A forklift sets empty pallets, 1,400 x 1,200 mm, into a magazine until up to seven are stacked, and two of these uprights lead the stack's right edge into place, 450 mm to either side of the middle. Each is welded on a level cross tube, 50 mm wide, whose centre lies 65 mm to the right of where the edge should rest; from the top of that tube the stack reaches up 1,120 mm. Allow for a nudge of 500 N at the upright's top and for 80 pieces a year.

A driver can't set a stack down to the centimetre, so the uprights should form a funnel. Each leans outward by 8°. Its face is about 30 mm from the pallets' edge at the foot and some 190 mm at the top, so a badly placed stack slides inward as it comes down.

The upright is 50 x 50 x 3 mm tube of S235. Its lower end is sawn at 8°, so that it stands flat on the cross tube for welding, and its upper end is square. It rises 1,165 mm above the cross tube, 45 mm higher than the stack, so the top pallet is guided too.

A 500 N nudge at the top gives 583 N m at the foot, 75 MPa on the tube's 7.8 cm³, and bends the top by about 7 mm. Welded to the cross tube alone, the foot wouldn't hold that. The upright's face is 35 mm from the cross tube's centre and the tube reaches only 25 mm, so the wall toward the pallets overhangs by 10 mm. The other three walls would leave 2.3 cm³ at best, and 253 MPa is more than the 235 MPa at which S235 yields. So each upright has a block of 15 mm plate under that wall, 60 mm wide and 40 mm high, which is welded to its foot first. The block then lies against the cross tube's side, flush with its top, and is welded there along both ends and its lower edge. The wall pulls on it with 12 kN at most, 583 N m over 47 mm, and 140 mm of 4 mm fillet carry that, 9 mm off the tube's side, at about 55 MPa. With all four walls welded down, the upright springs back, and no brace is needed where the pallets go.

The model, in CadQuery:

```python
"""Right guide. Drawn along its own length from the middle of its foot; in place it's tipped 8° toward +X, away from the pallets."""

import math
import cadquery as cq


def sin(degrees):
    return math.sin(math.radians(degrees))


def cos(degrees):
    return math.cos(math.radians(degrees))


TUBE_W, TUBE_WALL = 50, 3
TUBE_R = 2 * TUBE_WALL
BED_Z = 400
BED_TOP = BED_Z + 25
RIGHT_LEAN = 8
RIGHT_GUIDE_TOP = 1590
FOOT_BLOCK, CROSS_SIDE = (15, 60, 40), -15      # the cross tube's side, from the middle of the foot

LENGTH = (RIGHT_GUIDE_TOP - BED_TOP) / cos(RIGHT_LEAN)

# Level in place
foot = cq.Plane(
    origin=(0, 0, 0),
    xDir=(cos(RIGHT_LEAN), 0, sin(RIGHT_LEAN)),
    normal=(-sin(RIGHT_LEAN), 0, cos(RIGHT_LEAN)),
)


def bar(w, r):
    """A rounded square bar along Z, with 10 to spare below the foot for the mitre."""
    return (
        cq.Workplane("XY", origin=(0, 0, -10))
        .rect(w, w)
        .extrude(LENGTH + 10)
        .edges("|Z")
        .fillet(r)
    )


tube = bar(TUBE_W, TUBE_R).cut(bar(TUBE_W - 2 * TUBE_WALL, TUBE_R - TUBE_WALL))
mitre = cq.Workplane(foot).rect(2 * TUBE_W, 2 * TUBE_W).extrude(-20)

# Carries the wall toward the pallets, which overhangs the cross tube. Level in place, so it's tipped back here
block = (
    cq.Workplane(foot)
    .center(CROSS_SIDE - FOOT_BLOCK[0] / 2, 0)
    .rect(FOOT_BLOCK[0], FOOT_BLOCK[1])
    .extrude(-FOOT_BLOCK[2])
)

result = tube.cut(mitre).union(block)
```
